Job: keep the copper of a 230 V motor winding off the iron of its slots.

- The iron core is 100 mm long. In each slot the tooth sides run straight from 7.7 mm apart, 28.8 mm from the axis, to 14.7 mm apart at 42 mm, with 1 mm floor corners.
- Wire enters through a mouth 2.6 mm wide in the middle of the narrow side.
- After winding, a strip 6.8 mm wide closes the mouth from inside.
- A 1.5 mm insulating plate with the same slots lies on each end of the core.
- Any path over a surface from copper to iron must exceed 2.5 mm.
- The winding is class H and is varnished and baked.
- 18,000 a year, fitted by hand from one end.

The liner is one constant section, so I have it extruded in PPSU and cut to length. PPSU keeps its shape at class H temperature, and a ready-made channel slides in without folding at the bench.

The wall is 0.4 mm at the sides and floor, which leaves most of the slot for copper. The outside follows the slot, including the floor corners, with 0.1 mm of clearance at both sides and at the floor. A channel of exactly the slot's size has none, and binds before it is home if it or the core is slightly off size.

At the narrow side the channel turns in as two lips, 0.5 mm thick, which leave the winder's way in open. The closing strip laps a lip that stops at the 2.6 mm mouth by 2.1 mm; with the lip's own 0.5 mm edge, the path to the iron is 2.6 mm. The clearance spoils that: the coils pull the sides 0.1 mm outward against the teeth, each lip goes with its side, and the path drops to 2.0 + 0.5 = 2.5 mm, or less if the strip sits off centre. So each lip reaches 0.2 mm past the edge of the mouth. Once wound it laps 2.2 mm and the path is 2.7 mm, or 2.55 mm with the strip 0.15 mm off centre, which is all the room it has. Before winding, 2.2 mm is open between the lips, enough for the two 0.8 mm wires side by side.

At 106 mm long it stands 3 mm out of the core at each end. That passes the end plates by 1.5 mm and keeps the path there above 2.5 mm too.

CAD program (FreeCAD, mm):

```python
"""Slot liner. It lines the whole slot; its lips lie under the tooth tips and reach a little into the mouth."""

import math
import FreeCAD as App
import Part
from FreeCAD import Vector

SHEETS = 200
SHEET_T = 0.5
STACK_L = SHEETS * SHEET_T
SLOTS, TOOTH_W = 12, 7.5
SLOT_PITCH = 360 / SLOTS
SLOT_TOP, SLOT_FLOOR, SLOT_MOUTH, SLOT_R = 28.8, 42, 2.6, 1
LINER_T, LINER_OVER = 0.5, 3  # from the slot's outline to the liner's inside; out of each end of the core
LINER_PLAY = 0.1  # off the outside of the sides and floor, so that it slides in
LIP_OVER = 0.2  # past each edge of the mouth, as the coils pull the lips back by the play
LINER_L = STACK_L + 2 * LINER_OVER


def slot_flank(along, inset=0):
    """Half the slot's width at a distance from the axis; the teeth have parallel sides."""
    half = math.radians(SLOT_PITCH / 2)
    return along * math.tan(half) - (TOOTH_W / 2 + inset) / math.cos(half)


def slot_skin(top, inset):
    """The slot's outline moved in by the inset, as a solid of the liner's length."""
    floor = SLOT_FLOOR - inset
    points = [
        Vector(top, -slot_flank(top, inset), 0),
        Vector(floor, -slot_flank(floor, inset), 0),
        Vector(floor, slot_flank(floor, inset), 0),
        Vector(top, slot_flank(top, inset), 0),
    ]
    skin = Part.Face(Part.makePolygon(points + points[:1])).extrude(Vector(0, 0, LINER_L))
    # the two long edges at the floor
    corners = [
        e for e in skin.Edges
        if abs(e.CenterOfMass.x - floor) < 0.01 and abs(e.CenterOfMass.z - LINER_L / 2) < 0.01
    ]
    return skin.makeFillet(SLOT_R - inset, corners)


liner = slot_skin(SLOT_TOP, LINER_PLAY).cut(slot_skin(SLOT_TOP + LINER_T, LINER_T))

mouth_w = SLOT_MOUTH - 2 * LIP_OVER
mouth = Part.makeBox(4 * LINER_T, mouth_w, LINER_L, Vector(SLOT_TOP - 2 * LINER_T, -mouth_w / 2, 0))
liner = liner.cut(mouth)

result = liner
Part.show(result)
```
